Fifteen slats of a child's upper bunk rest on a pair of these, one along each side rail. We need 4,000 a year.

Take the middle of the ledge as x = 0.
- It lies against the rail's inner face, flush with its lower edge, between posts 1,908 mm apart. Six 4 x 45 mm screws hold it, at x = ±170, ±510 and ±850.
- Slats, 70 mm wide and 20 mm thick, lie on top at 132.5 mm pitch about the middle; the first and last are notched to fit round the posts. Their ends stop 5 mm from the rail, and each has a 4 x 40 screw 18 mm from the rail.
- At x = ±909 the rail has a 10.5 mm hole, centred 3 mm below the ledge's top. A barrel nut, 10 x 16 mm, must go into it after the ledge is on.

One slat end can press with 500 N. Children below must not be able to get a finger into any gap.

The nut needs a way in, and the slats need a ledge that runs past it. So the ledge is full length, 1,906 mm, with a groove in its top at each nut: 12 mm wide and 9 deep, just below the hole's lower edge. The groove is 24 mm long, enough for the 16 mm nut to lie in before it is pushed home.

It stops 6 mm short of the inner face. Cut right across, it would be a tunnel open to the lower bunk. The last slat covers all but 5 mm of it.

The strip is planed pine, 30 x 25 mm, which gives each slat 25 mm of bearing and leaves 16 mm under the groove. It is glued as well as screwed, since the slats press off-centre and try to peel it from the rail. The glue at the ends is the point to load-test. Screw heads are countersunk, and slat pilots stop 4 mm above the underside.

The part in CadQuery (millimetres):

```python
"""Upper ledge."""

import cadquery as cq

POST = 82
POST_X = 995
SIDE_L = 2 * POST_X - POST
SLAT_T = 20
UPPER_SLATS, UPPER_PITCH = 15, 132.5  # the upper base comes within 25 of its end rails
LEDGE_W = 30
LEDGE_H = 25
LEDGE_EDGE = 1
UPPER_LEDGE_L, RELIEF_W, RELIEF_DEPTH = SIDE_L - 2, 12, 9  # from post to post, with a groove in its top to each barrel nut
RELIEF_L = 24  # the groove stops short of the ledge's inner face, so the end slat shuts it against fingers
LEDGE_SCREWS, LEDGE_PITCH = 6, 340
SLAT_SCREW_OFF = 3
BARREL_IN = 45
BARREL_X = SIDE_L / 2 - BARREL_IN
WOOD_HEAD = 8
WOOD_CLEAR = 4.5
WOOD_PILOT = 2.6
SLAT_SCREW = 40
SPARE = 1
SLAT_PILOT = SLAT_SCREW - SLAT_T + SPARE
SIDES = (-1, 1)


def board(length, width, height, edge):
    """Planed stock with eased edges, along x."""
    return cq.Workplane("XY").box(length, width, height).edges("|X").fillet(edge)


def slat_ledge(length, slats, pitch):
    return (
        board(length, LEDGE_W, LEDGE_H, LEDGE_EDGE)
        .faces(">Y")
        .workplane(origin=(0, 0, 0))
        .rarray(LEDGE_PITCH, 1, LEDGE_SCREWS, 1)
        .cskHole(WOOD_CLEAR, WOOD_HEAD, 90)
        .faces(">Z")
        .workplane(origin=(0, SLAT_SCREW_OFF, 0))
        .rarray(pitch, 1, slats, 1)
        .hole(WOOD_PILOT, SLAT_PILOT)
    )


reliefs = (
    cq.Workplane("XY", origin=(0, -LEDGE_W / 2, LEDGE_H / 2))
    .pushPoints([(s * BARREL_X, 0) for s in SIDES])
    .slot2D(2 * RELIEF_L, RELIEF_W, 90)
    .extrude(-RELIEF_DEPTH)
)

result = slat_ledge(UPPER_LEDGE_L, UPPER_SLATS, UPPER_PITCH).cut(reliefs)
```
